In an excavator's track drive, this part carries the first stage's planets and turns the second stage's sun. Heights run from the thrust plate's face (0) toward the second stage.

- Three planets, evenly spaced on a 180 mm circle, middle at 33.3: tip diameter 140.8, 34 wide, a 2 mm washer at each end. Their needle cages run on 60 mm pins, each locked by an 8 x 40 spring pin.
- The first sun, tip diameter 55.2, enters from the thrust plate's side.
- The second sun's end lies from 53 to 86.6: 17 teeth, module 4, shift 0.48, cut down to 76 diameter. It takes the torque.
- The thrust plate, 108 diameter, limits end movement.
- Room: 306 diameter inside the ring gear. The next carrier's face is at 74.5, with a 110 hole.
- Torque 7.2 kN m, both ways, in gear oil.
- 3,000 a year.

Each pin takes 7.2 kN m / (3 × 0.09 m) = 27 kN, so I hold it at both ends, in a 20 mm web and a 13.6 mm cheek joined by three posts. GJS-600 iron, sand cast, gives this cage in one piece.

The planets slide in from outside through windows 152 wide and 38.4 high: gear, two washers and 0.4 of play. The outside diameter of 276 stays 15 clear of the ring gear's teeth.

The second sun's own teeth serve as the spline. A boss makes the toothed bore 34 long, which brings the flanks to about 67 MPa; they are induction hardened. The bore is open at both ends, so a broach can pass. At 104 diameter the boss fits inside the next carrier's hole.

The cheek's 86 mm opening lets the first sun in and leaves a ring to bear on the thrust plate. A radial 8 mm hole at each pin takes its spring pin.

CAD program (CadQuery, mm):

```python
"""Input carrier. z = 0 is the web's inner face, at height 52.5 from the thrust plate's face; z rises toward the second stage."""

from math import acos, cos, degrees, pi, radians, sin, tan
import cadquery as cq

# Gears: module, teeth, shift
PLANET1 = (4, 34, -0.4)
SUN2 = (4, 17, 0.48)
PIN_R = 30
WASHER_T = 2
END_PLAY = 0.4
ANGLES = (0, 120, 240)
CENTRES = 90
CAGE_W = 34
WEB = 20
CHEEK = 13.6
CARRIER_R = 138
PIN_TOP = 20
STUB_R, STUB_L, STUB_BOSS_R = 38, 34, 52  # the output sun's teeth, cut down, are the spline in the input carrier's boss
COLLAR_H = 57
CROSS_PIN_Z = 11
CROSS_PIN_D = 8


def polar(r, angle):
    return (r * cos(radians(angle)), r * sin(radians(angle)))


def tip_r(gear):
    module, teeth, shift = gear
    return module * (teeth / 2 + shift + 1)


def root_r(gear):
    module, teeth, shift = gear
    return module * (teeth / 2 + shift - 1.25)


def spline_bore_r(gear):
    return root_r(gear) + 0.45 * gear[0]


def flank(gear, inner, outer, play, shares=(0, 0.2, 0.45, 0.7, 1)):
    """Radius and half angle of a tooth, at places up its involute."""
    module, teeth, shift = gear
    pitch, pressure = module * teeth / 2, radians(20)
    base = pitch * cos(pressure)
    half = (module * (pi / 2 + 2 * shift * tan(pressure)) + play) / (2 * pitch) + tan(pressure) - pressure
    radii = [inner + (outer - inner) * share for share in shares]
    return [(r, degrees(half - tan(a := acos(min(1, base / r))) + a)) for r in radii]


def toothed_bore(gear, outer, play=0.1):
    """Corners of the broach for an inner spline that takes this wheel."""
    teeth = gear[1]
    side = flank(gear, spline_bore_r(gear), outer, play)
    return [polar(r, 360 * k / teeth + way * a) for k in range(teeth) for way in (-1, 1) for r, a in side[::-way]]


STUB_TEETH = [(-x, -y) for x, y in toothed_bore(SUN2, outer=STUB_R + 0.4)]

WINDOW_CORNER, WINDOW_FLOOR = 10, 20
WINDOW = CAGE_W + 2 * WASHER_T + END_PLAY
WINDOW_WIDTH = 2 * round(tip_r(PLANET1) + 6)

CHEEK1_R = STUB_R + 5
STUB_BORE_R = spline_bore_r(SUN2) - 0.5
CARRIER1_END = -WINDOW - CHEEK
EDGE_CHAMFER = 1
BOSS_FILLET = 2

# Half section, revolved about z
cage = (
    cq.Workplane("XZ")
    .moveTo(STUB_BORE_R, 0)
    .lineTo(STUB_BORE_R, STUB_L)
    .lineTo(STUB_BOSS_R - EDGE_CHAMFER, STUB_L)
    .lineTo(STUB_BOSS_R, STUB_L - EDGE_CHAMFER)
    .lineTo(STUB_BOSS_R, WEB + BOSS_FILLET)
    .tangentArcPoint((BOSS_FILLET, -BOSS_FILLET))
    .lineTo(CARRIER_R - EDGE_CHAMFER, WEB)
    .lineTo(CARRIER_R, WEB - EDGE_CHAMFER)
    .lineTo(CARRIER_R, CARRIER1_END + EDGE_CHAMFER)
    .lineTo(CARRIER_R - EDGE_CHAMFER, CARRIER1_END)
    .lineTo(CHEEK1_R, CARRIER1_END)
    .lineTo(CHEEK1_R, 0)
    .close()
    .revolve(360, (0, 0, 0), (0, 1, 0))
)

# Planet windows and cross pin holes
planet_window = (
    cq.Workplane("YZ", origin=(WINDOW_FLOOR, 0, -WINDOW / 2))
    .rect(WINDOW_WIDTH, WINDOW)
    .extrude(CARRIER_R)
    .edges("|X")
    .fillet(WINDOW_CORNER)
)
cross_pin = (
    cq.Workplane("YZ", origin=(CARRIER_R, 0, CROSS_PIN_Z))
    .circle(CROSS_PIN_D / 2)
    .extrude(-(CARRIER_R - CENTRES - PIN_R + 2))
)
for angle in ANGLES:
    cage = cage.cut(planet_window.rotate((0, 0, 0), (0, 0, 1), angle))
    cage = cage.cut(cross_pin.rotate((0, 0, 0), (0, 0, 1), angle))

# Spline in the boss
cage = cage.cut(cq.Workplane("XY").polyline(STUB_TEETH).close().extrude(COLLAR_H))

# Planet pin holes
pins = (
    cq.Workplane("XY", origin=(0, 0, CARRIER1_END))
    .pushPoints([polar(CENTRES, a) for a in ANGLES])
    .circle(PIN_R)
    .extrude(PIN_TOP - CARRIER1_END)
)
result = cage.cut(pins)
```
